A 5 t transfer cart has a flat deck with a 5 mm sheet skirt under it. A closed belt of straight runs goes round the outside of the skirt twice: right under the deck, and along the skirt's lower edge. This part is the run along a long side.

- The deck's side is straight for 1,550 mm each way from its middle. There the edge turns 45° for a cut corner.
- The skirt's outer face lies 50 mm inside the deck's edge. The run lies flat against it and stays under the deck.
- At each end it meets the next run of the belt without a gap, on the line that halves the corner.
- The upper run stiffens the deck's edge, which brings it up to 1 N per mm of length. The lower one takes knocks from pallets and posts.
- Indoor use, painted with the body.
- 240 a year.

The belt has to be stiff against knocks, close at the corners and stay within 50 mm. I use 40 x 40 mm square tube with a 3 mm wall in S235. Against the skirt it ends 10 mm inside the deck's edge, so the deck still covers it. Its flat sides seat on both skirt and deck. The hollow section weighs about 3.4 kg/m, where a solid bar of that size would weigh 12.6.

The belt turns 45° at each corner, so each end is sawn at half of that, 22.5°, and two equal sections then meet face to face. Measured on its centre line, 30 mm inside the deck's edge, the tube is 3,100 − 2 × 30 × tan 22.5° = 3,075 mm long; its outer face is 3,092. Two saw cuts make the whole part. It needs no holes, and the same piece serves above and below, left and right.

The part in CadQuery (millimetres):

```python
"""Side tube, along x. The origin is the middle of its centre line, 30 mm inside the deck's edge; its long outer face is toward -y."""

import math
import cadquery as cq

DECK_L = 3500
DECK_W = 2000
CORNER = 200  # legs of the four corner cuts
SKIRT_INSET = 50
TUBE, TUBE_WALL, TUBE_R = 40, 3, 4
MITRE = 22.5
FACES = {  # the middle of each of the deck's edges, its turn and its length
    "front": (0, -DECK_L / 2, 0, DECK_W - 2 * CORNER),
    "left": (-DECK_W / 2, 0, -90, DECK_L - 2 * CORNER),
    "right": (DECK_W / 2, 0, 90, DECK_L - 2 * CORNER),
    "stop corner": ((CORNER - DECK_W) / 2, (CORNER - DECK_L) / 2, -45, CORNER * math.sqrt(2)),
    "plain corner": ((DECK_W - CORNER) / 2, (CORNER - DECK_L) / 2, 45, CORNER * math.sqrt(2)),
}


def face_length(name, inset):
    return FACES[name][3] - 2 * inset * math.tan(math.radians(MITRE))


def tube_length(name):
    return face_length(name, SKIRT_INSET - TUBE / 2)


name = "left"

length = tube_length(name)
blank = length + 2 * TUBE
bore = (
    cq.Workplane("XY")
    .box(blank, TUBE - 2 * TUBE_WALL, TUBE - 2 * TUBE_WALL)
    .edges("|X")
    .fillet(TUBE_R - TUBE_WALL)
)
tube = cq.Workplane("XY").box(blank, TUBE, TUBE).edges("|X").fillet(TUBE_R).cut(bore)

# mitred ends, longest toward -y
slant = TUBE * math.tan(math.radians(MITRE))
mitred = (
    cq.Workplane("XY")
    .polyline([
        (-length / 2 - slant, -TUBE),
        (length / 2 + slant, -TUBE),
        (length / 2 - slant, TUBE),
        (-length / 2 + slant, TUBE),
    ])
    .close()
    .extrude(TUBE, both=True)
)

result = tube.intersect(mitred)
```
